A ball screw's whole thrust, 3,840 N at peak in either direction, goes through this support into the stage's base. It holds two angular contact bearings, 32 outside and 9 wide each, clamped from the motor side by a retainer 45 square with a 1.6 spigot and four M4 in its corners on a 46 circle; on the other side sit a 28 x 4 shaft seal and two buffers, each on an M4 screw 19 beside and 20 above the screw's axis. The base's seats lie 28 below the axis between shoulders 99 apart, with M5 threads at x ±41.5, 12 apart along the screw, and 6 mm dowels midway at x ±34; 1,000 supports a year must line up without shims.

Height and squareness of the bore matter most, so feet and bearing seat are cut in one set-up, from 6061-T6 plate.

The seat is 19 deep for 18 of bearings. The spigot enters the last 1 and keeps the retainer 0.6 off the face, so it always presses on the rings. Thrust the other way meets a shoulder. Outside the 28 seal bore that shoulder is 6 thick, and the ring, less a 0.3 chamfer, bears there on π/4 x (31.4² - 28²) = 159 mm²: 24 MPa.

Walls of 8 surround the bearings at the sides and top. The feet are 16 high and 98.6 across, 0.2 short of each shoulder, which only leads the piece to its dowels. Those slide in 6.02 holes and fix its place. Four M5 screws at 5 kN and 0.2 friction hold 4 kN, and the dowels back them up. A 6 mm radius joins feet and tower.

The part in build123d (millimetres):

```python
"""Fixed housing.

x runs across from the screw's axis, y along the screw from the housing's motor side, and z up from the base's underside:
the feet stand at z = 20 and the screw's axis lies at z = 48.
"""

import math
from build123d import *

PITCH = {3: 0.5, 4: 0.7, 5: 0.8, 6: 1.0}
CLEARANCE = {4: 4.5, 5: 5.5, 6: 6.6}
DRILL_POINT = 140
MOUTH = 0.3  # chamfer at tapped and reamed holes
LEAD_IN = 0.5  # chamfer at seats and pilots
EDGE = 0.5  # chamfer round the housing's motor and far faces
DOWEL_PLAY = 0.02
AXIS_Z = 48
SEAT_Z = 20
RAIL_X = 42
RAIL_W = 15
SHOULDER_X = RAIL_X + RAIL_W / 2
BEARING_D = 32
BEARING_W = 9
FIXED_T = 25
SUPPORT_X, SUPPORT_Z, SUPPORT_CORNER, SUPPORT_FOOT = 24, 72, 3, 16
SUPPORT_PLAY, SUPPORT_ROOT_R = 0.2, 6  # a side between the rail shoulders, which only lead a support to its dowels
FOOT_SCREW_X, FOOT_SCREW_PITCH = 41.5, 12
FOOT_DOWEL_X = 34
FOOT_DOWEL_D = 6
RETAINER_PCD = 46
SPIGOT = 1.6
THROAT_D = 26.5
NIP = 0.6  # the retainer stands this far off the housing, so that it still bears on a pair that is 0.5 narrow
SEAL_D = 28
SEAL_DEPTH = 4.5
BUFFER_AT = (19, 68)
BUFFER_THREAD = 10
SUPPORT_THREAD = 8.6
SEAT_DEPTH = round(SPIGOT - NIP) + 2 * BEARING_W


def both(*points):
    """Each point and its mirror image in x."""
    return [(side * x, v) for x, v in points for side in (-1, 1)]


def row(middle, pitch, count):
    return [middle + pitch * (k - (count - 1) / 2) for k in range(count)]


def circle_of(diameter, angles, z=0):
    return [(diameter / 2 * math.cos(math.radians(a)), z + diameter / 2 * math.sin(math.radians(a))) for a in angles]


DIAGONALS = (45, 135, 225, 315)
FIXED_FEET = both(*[(FOOT_SCREW_X, y) for y in row(FIXED_T / 2, FOOT_SCREW_PITCH, 2)])
FIXED_DOWELS = both((FOOT_DOWEL_X, FIXED_T / 2))
RETAINER_SCREWS = circle_of(RETAINER_PCD, DIAGONALS, AXIS_Z)
CENTRE = [(0, AXIS_Z)]


def facing_motor(y):
    return Plane((0, y, 0), x_dir=(1, 0, 0), z_dir=(0, -1, 0))


def facing_far(y):
    return Plane((0, y, 0), x_dir=(-1, 0, 0), z_dir=(0, 1, 0))


def facing_up(z, y=0):
    return Plane((0, y, z))


def on(face, points):
    return [face.location * Pos(*point) for point in points]


ALONG = (0, 1, 0)


def outline(corners):
    """A face through the corners (x, y, radius)."""
    with BuildSketch() as sketch:
        Polygon(*[corner[:2] for corner in corners], align=None)
        for radius in sorted({corner[2] for corner in corners} - {0}):
            places = {(round(x, 3), round(y, 3)) for x, y, r in corners if r == radius}
            fillet([v for v in sketch.vertices() if (round(v.X, 3), round(v.Y, 3)) in places], radius)
    return sketch.sketch


def symmetric(half):
    """A face from the corners of its right half, listed from bottom to top."""
    return outline(half + [(-x, y, radius) for x, y, radius in reversed(half)])


def turned(points):
    """A solid of revolution about z through the points (diameter, z)."""
    with BuildPart() as body:
        with BuildSketch(Plane.XZ):
            Polygon(*[(d / 2, z) for d, z in points], align=None)
        revolve(axis=Axis.Z)
    return body.part


def drill_tip(d):
    return d / 2 / math.tan(math.radians(DRILL_POINT / 2))


def tap_drill_depth(size, thread):
    return thread + 3 * PITCH[size]


def tapped(size, thread):
    core, deep = size - PITCH[size], tap_drill_depth(size, thread)
    return turned([(0, 0), (size + 2 * MOUTH, 0), (size, -MOUTH), (size, -thread), (core, -thread), (core, -deep), (0, -deep - drill_tip(core))])


def plain(d, depth, mouth=MOUTH):
    return turned([(0, 0), (d + 2 * mouth, 0), (d, -mouth), (d, -depth), (0, -depth)])


def holes(hole, face, points):
    """Cuts the hole at each point of the face, in the part that is being built."""
    with Locations(*on(face, points)):
        add(hole, mode=Mode.SUBTRACT)


def support_outline():
    """A tower on two feet, which stand on the rail seats between their shoulders."""
    toe, instep = SHOULDER_X - SUPPORT_PLAY, SEAT_Z + SUPPORT_FOOT
    return symmetric([(toe - 0.8, SEAT_Z, 0), (toe, SEAT_Z + 0.8, 0), (toe, instep, 1), (SUPPORT_X, instep, SUPPORT_ROOT_R), (SUPPORT_X, SUPPORT_Z, SUPPORT_CORNER)])


with BuildPart() as housing:
    extrude(Plane.XZ * support_outline(), FIXED_T, dir=ALONG)
    chamfer(housing.faces().filter_by(Axis.Y).edges(), EDGE)
    holes(plain(BEARING_D, SEAT_DEPTH, LEAD_IN), facing_motor(0), CENTRE)
    holes(plain(THROAT_D, FIXED_T), facing_motor(0), CENTRE)
    holes(plain(SEAL_D, SEAL_DEPTH, LEAD_IN), facing_far(FIXED_T), CENTRE)
    holes(tapped(4, SUPPORT_THREAD), facing_motor(0), RETAINER_SCREWS)
    holes(tapped(4, BUFFER_THREAD), facing_far(FIXED_T), both(BUFFER_AT))
    holes(plain(CLEARANCE[5], SUPPORT_FOOT), facing_up(SEAT_Z + SUPPORT_FOOT), FIXED_FEET)
    holes(plain(FOOT_DOWEL_D + DOWEL_PLAY, SUPPORT_FOOT), facing_up(SEAT_Z + SUPPORT_FOOT), FIXED_DOWELS)

result = housing.part
```
